A book cart has two welded ends, and its three shelves are all that ties them together. Design the shelf; 30,000 a year are needed. Datum: midway between front and rear legs, at the height of the fixture pins.

- End panels: faces 737 mm apart, flat from 19 mm below the pins upward.
- Legs: 25 mm square with 2.4 mm corners, 731 mm apart along the cart; front and rear legs are 280 mm apart.
- Pins: 5.5 mm, level, 100 mm in front of and behind the datum, through each panel.
- Books: up to 297 mm tall and 210 mm deep, taken from the front. They must stay put in a 0.1 g forward jolt without friction.
- The next shelf is 348 mm above.
- Load: 380 N spread evenly, sag up to 3 mm; also a 250 N push along the cart at handle height.
- Indoors; no cut edge facing the hand at the front.
- The press brake clears returned flanges up to 50 mm deep.

Holding a frictionless book at 0.1 g takes a slope of 5.7°; the pin holes set this deck at 7°. One mild steel sheet, 1.2 mm thick, is pierced and tabbed in a press, then given six long folds on a brake. A hinged strip across the 240 mm deck sees 65 MPa under 380 N. Sag must be confirmed by test.

The deck spans between two beams: a 30 mm front lip and a 130 mm backstop. From the backstop's top a flange runs back to a 50 mm rear lip, the brake's limit. Both lips hang plumb and overlap the legs by 8 mm, so welds there can resist racking. Each ends in a 12 mm return, which stiffens it and turns the cut edge inward.

Tabs 17 mm wide, under the deck and behind the backstop, lie on the panels with room for spot welds. The deck's tabs are cut level 19 mm below the pins, where the panel's flat ends.

The part in CadQuery (millimetres):

```python
"""Shelf. Lip, deck, backstop, rear lip and end tabs in one sheet, deck level. Origin: the deck's front edge, in mid-sheet."""

import cadquery as cq
from math import cos, radians, sin, tan

WIDTH = 781
DEPTH = 330
TUBE = 25
SPAN, OPENING = WIDTH - 2 * TUBE, DEPTH - 2 * TUBE  # between the legs
SHELF_T = 1.2
BEND_R = 1.0  # inside every fold
NOTCH, NOTCH_R = 3, 0.8  # flanges and tabs stop short of the corners
PANEL_Z = 152  # lower edge
SHELF_L = 737  # over its end tabs, from panel to panel
LIP_LAND = 8  # both lips butt on the legs' inner faces, and overlap them this far
SHELF_D = OPENING + 2 * LIP_LAND  # over both lips
SHELF_Y, SHELF_Z = (SHELF_T - SHELF_D) / 2, 190  # front edge of the lowest
SLOPE = 7
DECK, LIP, BACKSTOP = 241, 30, 130
LIP_RETURN = 12  # on both lips, parallel to the deck
TOP_FLANGE = (SHELF_D - SHELF_T - (BACKSTOP - SHELF_T) * sin(radians(SLOPE))) / cos(radians(SLOPE)) - DECK + 2 * SHELF_T
REAR_LIP = 50  # hangs from the top flange and braces the rear legs against racking
TAB = 17  # end tabs under the deck and behind the backstop, for spot welds to the panels
TAB_FRONT, TAB_TOP, TAB_GAP = 14, 110, 4  # they end clear of the front leg and the backstop's folds
TAB_DROP = SHELF_Z - PANEL_Z - NOTCH  # the deck's tabs are cut level here, above the panel's lower edge
PIN_D, PIN_Y, PIN_DROP = 6, 100, 16


def tilted(y, z):
    """A point that is level with the cart, in the sloping shelf's own frame."""
    a = radians(SLOPE)
    return cq.Vector(y * cos(a) - z * sin(a), y * sin(a) + z * cos(a))


def folded(plane, *corners):
    """Section of a sheet along this mid-line, with a bend at every corner."""

    def side(a, b):  # from the mid-line to the sheet's left face
        return cq.Vector(a.y - b.y, b.x - a.x).normalized() * (SHELF_T / 2)

    start = corners[0] + side(*corners[:2])
    section = cq.Workplane(plane).moveTo(start.x, start.y)
    for path in (corners, corners[::-1]):  # up one face and back down the other
        for a, b, c in zip(path, path[1:], path[2:]):
            setback = (BEND_R + SHELF_T / 2) * tan((b - a).getAngle(c - b) / 2)
            p = b - (b - a).normalized() * setback + side(a, b)
            q = b + (c - b).normalized() * setback + side(b, c)
            section = section.lineTo(p.x, p.y).tangentArcPoint((q.x, q.y), relative=False)
        across = side(*path[-2:])
        for p in (path[-1] + across, path[-1] - across):
            section = section.lineTo(p.x, p.y)
    return section.close()


SHELF_PINS = [tilted(y - SHELF_Y, -PIN_DROP) for y in (-PIN_Y, PIN_Y)]

rear, top = DECK - SHELF_T, BACKSTOP - SHELF_T
down = tilted(0, -1)  # both lips hang plumb in the cart
brow, hook = cq.Vector(rear + TOP_FLANGE - SHELF_T, top), cq.Vector(LIP_RETURN - SHELF_T / 2, 0)
foot, heel = down * (LIP - SHELF_T), brow + down * (REAR_LIP - SHELF_T)
end, tab = (SHELF_L - SHELF_T) / 2, TAB - SHELF_T / 2
deck = cq.Plane(origin=(0, TAB_FRONT, 0), xDir=(1, 0, 0), normal=(0, 1, 0))
backstop = cq.Plane(origin=(0, rear, TAB_GAP), xDir=(1, 0, 0), normal=(0, 0, 1))

shelf = folded(
    "YZ", foot + hook, foot, cq.Vector(0, 0), cq.Vector(rear, 0), cq.Vector(rear, top), brow, heel, heel - hook
).extrude(SPAN / 2, both=True)

# end tabs
channel = [cq.Vector(-end, tab), cq.Vector(-end, 0), cq.Vector(end, 0), cq.Vector(end, tab)]
notches = cq.selectors.BoxSelector(
    (-SPAN / 2 - 1, TAB_FRONT - 1, -1), (SPAN / 2 + 1, rear - TAB_GAP + 1, 1)
)
shelf = (
    shelf.union(folded(deck, *channel).extrude(rear - TAB_FRONT - TAB_GAP))
    .edges("|Z").edges(notches).fillet(NOTCH_R)
)
notches = cq.selectors.BoxSelector(
    (-SPAN / 2 - 1, rear - 1, TAB_GAP - 1), (SPAN / 2 + 1, rear + 1, TAB_TOP + 1)
)
shelf = (
    shelf.union(folded(backstop, *channel).extrude(TAB_TOP - TAB_GAP))
    .edges("|Y").edges(notches).fillet(NOTCH_R)
)

below = (
    cq.Workplane("XY")
    .box(WIDTH, 2 * DEPTH, DEPTH)
    .translate((0, 0, -TAB_DROP - DEPTH / 2))
    .rotate((0, 0, 0), (1, 0, 0), SLOPE)
)
pins = cq.Workplane("YZ").pushPoints(SHELF_PINS).circle(PIN_D / 2).extrude(SHELF_L / 2, both=True)

result = shelf.cut(below).cut(pins)
```
